At each end of a robot head's vertical travel a polyurethane ring, 20 mm outside, 8.5 mm bore and 8.5 mm long, stops the slide, and something must hold the ring on an M5 screw at the right height in a groove 16 mm wide. Counted from the groove's floor, the slide's lug strikes the ring from the side between 11 and 21 mm, and the slide's flat underside passes over the screw's head, which is 2.75 mm high, at 21 mm. The slide with its tool weighs 6.5 kg and can arrive at 300 mm/s; the screw's clamping force mustn't squeeze the ring, and 600 holders a year are required.

The height comes first. 21 mm less the 2.75 mm head leaves 18.25 mm, so the sleeve is 17.5 mm long and the head clears the slide by 0.75 mm. The ring takes the top 8.5 mm and sits on a foot 9 mm high. It then faces the lug from 11 to 17.5 mm, while the foot stays below the lug's path.

The foot is 14 mm across, which fits the 16 mm groove and gives the screw a broad base. The knock is small, 6.5 kg x 0.3² / 2 = 0.3 J, but it comes some 14 mm above the floor and tries to tip the sleeve.

Above the foot, a neck of 8.8 mm stretches the 8.5 mm ring so that it can't rattle, and a 1 mm long taper starts it. The screw's head bears on the neck's end, so the clamping force runs through steel. Bore 5.5 mm. It is turned and drilled from stainless 303 bar, then faced to length.

The model, in CadQuery:

```python
"""Stop sleeve. Takes the screw's clamping force and the knock on a Z buffer"""

import cadquery as cq

BUFFER_BORE = 8.5
BUFFER_L = 8.5
STOP_FOOT = (14, 9)
CLEARANCE = {3: 3.4, 4: 4.5, 5: 5.5, 6: 6.6, 8: 9}


def turn(*profile):
    """Revolves corners (diameter, z) about Z."""
    return (
        cq.Workplane("XZ")
        .polyline([(d / 2, z) for d, z in profile])
        .close()
        .revolve(360, (0, 0, 0), (0, 1, 0))
    )


STOP_H, STOP_NECK = STOP_FOOT[1] + BUFFER_L, BUFFER_BORE + 0.3  # the buffer is stretched over the neck
STOP_PROFILE = [(STOP_NECK - 1, STOP_H), (STOP_NECK, STOP_H - 1), (STOP_NECK, STOP_FOOT[1]), STOP_FOOT, (STOP_FOOT[0], 0)]

result = turn((CLEARANCE[5], STOP_H), *STOP_PROFILE, (CLEARANCE[5], 0))
```
